- Purpose: an upright track inside a hoist's column that stops the lifting beam from swinging along the line.
- It stands against the column's flat web, on the web's centreline. The column is free inside from 261 mm below the rail top to 1,450 mm above it.
- Rollers of 44 mm diameter run on both sides of it, their axes 85 mm apart across the track. The beam should have about 1 mm of play.
- The rollers touch from 17 to 41 mm off the web; flanges begin beyond that.
- Roller axes travel from 205 mm below the rail top to 1,360 mm above.
- Side force: up to 600 N at one roller, at any height.
- Wet air, no lubricant.
- Quantity: 80 a year.

The rollers leave 85 − 44 = 41 mm between them, so a standard 40 mm square tube gives the 1 mm of play without machining. It also fills the depth up to the flanges with 1 mm left. Stainless 304 keeps a clean running face with neither paint nor grease.

The length is 1,665 mm, from 254 mm below the rail top to 1,411 mm above. That leaves about 50 mm beyond the roller axes at each end of the stroke.

Five 6.6 mm holes, 400 mm apart, go through the wall that lies on the web. M6 screws enter there from the column's outside, so no heads stand in the rollers' way. The 2 mm wall is too thin for a useful thread, so the screws need a nut bar inside the tube.

A single screw doesn't keep the tube from turning about it, so between two screws 600 N gives up to 600 × 400 / 4 = 60 N m, some 17 MPa in the tube, which is little for 304. It is sawn and drilled in a jig.

The model, in build123d:

```python
"""Guide bar."""

from build123d import *

LEFT = (-1, 0, 0)
STANDING = (Align.CENTER, Align.CENTER, Align.MIN)
CLEAR = {3: 3.2, 4: 4.5, 5: 5.5, 6: 6.6, 8: 9, 10: 11, 12: 13.5, 14: 15.5, 18: 18.5, 22: 22.5}  # clearance holes
GUIDE_TUBE, GUIDE_LOW, GUIDE_LENGTH = (40, 40, 2), -254, 1665
GUIDE_SCREW_ZS = [GUIDE_LOW + 50 + 400 * k for k in range(5)]


def tube(width, height, wall):
    """Section of a rectangular tube."""
    with BuildSketch() as section:
        RectangleRounded(width, height, 2 * wall)
        RectangleRounded(width - 2 * wall, height - 2 * wall, wall, mode=Mode.SUBTRACT)
    return section.sketch


def holes(mouths, way, d, depth):
    """Holes in the piece that is being built."""
    with Locations(*[Plane(mouth, z_dir=way) for mouth in mouths]):
        Cylinder(d / 2, depth, align=STANDING, mode=Mode.SUBTRACT)


with BuildPart() as bar:
    extrude(Plane.XY.offset(GUIDE_LOW) * tube(*GUIDE_TUBE), GUIDE_LENGTH)
    holes([(GUIDE_TUBE[0] / 2, 0, z) for z in GUIDE_SCREW_ZS], LEFT, CLEAR[6], GUIDE_TUBE[2])

result = bar.part
```
